- Steering pivot for the nose leg of a 31 kg UAV, 60 a year.
- Two flanged plastic bushes press in, one from above and one from below: 16 mm outside, 12 mm long, flange 20 x 2 mm. The leg turns in them on a 12 mm journal.
- Bolts to the front of an upright plywood frame, 13 mm behind the leg's axis. Four M4 screws come through from behind on a pattern 32 mm wide and 30 mm high, and reach 12 mm into this part.
- An opening in a tray surrounds it: 52 mm wide, and 30 mm forward of the frame.
- A landing brings 250 N up and 125 N aft at the wheel's axle, 191 mm below the pivot's middle and 12.7 mm behind the leg's axis.

Together the loads make a moment of 125 N x 0.191 m + 250 N x 0.0127 m = 27 N·m, which the two bushes share as a couple. A tall block keeps their forces down: at 46 mm high the bushes' middles are 34 mm apart, and the lower one takes 27,000 / 34 + 125 / 2, or about 860 N. On 12 x 12 mm of bush that is 6 MPa.

Aluminium 6061 is strong enough and taps well. The block is sawn from flat bar and milled to 26 x 44 x 46 mm, which puts the leg's axis 13 mm from the frame. One 16 mm bore runs right through, so both bushes are in line by themselves.

The four M4 threads are blind, 13 mm deep with 16 mm core holes, so the screws never bottom. They pass 6 mm beside the bore. The other faces stay plain.

CAD program (OpenSCAD, mm):

```openscad
// Strut block. x points aft, to the frame, and z up along the leg's axis, both from the block's middle.

$fn = 96;

SIDES = [-1, 1];
NOSE_FRAME_X = 325;
BRACKET_BASE = [44, 46];
BRACKET_HOLES = [32, 30];
STRUT_X = 312;
BUSH_D = 16;
BLOCK_TAP = 13;
BLOCK_CORE = [3.3, 16];
eps = 0.01;

function corners(size) = [for (i = SIDES, j = SIDES) [i * size[0] / 2, j * size[1] / 2]];

BLOCK = [2 * (NOSE_FRAME_X - STRUT_X), BRACKET_BASE[0], BRACKET_BASE[1]];

// A tapped hole with its core hole, down from the origin; z points out of the work.
module blind_thread(d, deep, core) {
    r = core[0] / 2;
    depth = core[1];
    rotate_extrude()
        polygon([
            [0, eps], [d / 2, eps], [d / 2, -deep],
            [r, -deep], [r, -depth], [0, -depth - 0.6 * r]
        ]);
}

difference() {
    cube(BLOCK, center = true);
    cylinder(d = BUSH_D, h = BLOCK[2] + 2 * eps, center = true);
    for (p = corners(BRACKET_HOLES))
        translate([BLOCK[0] / 2, p[0], p[1]])
            rotate([0, 90, 0])
                blind_thread(4, BLOCK_TAP, BLOCK_CORE);
}
```
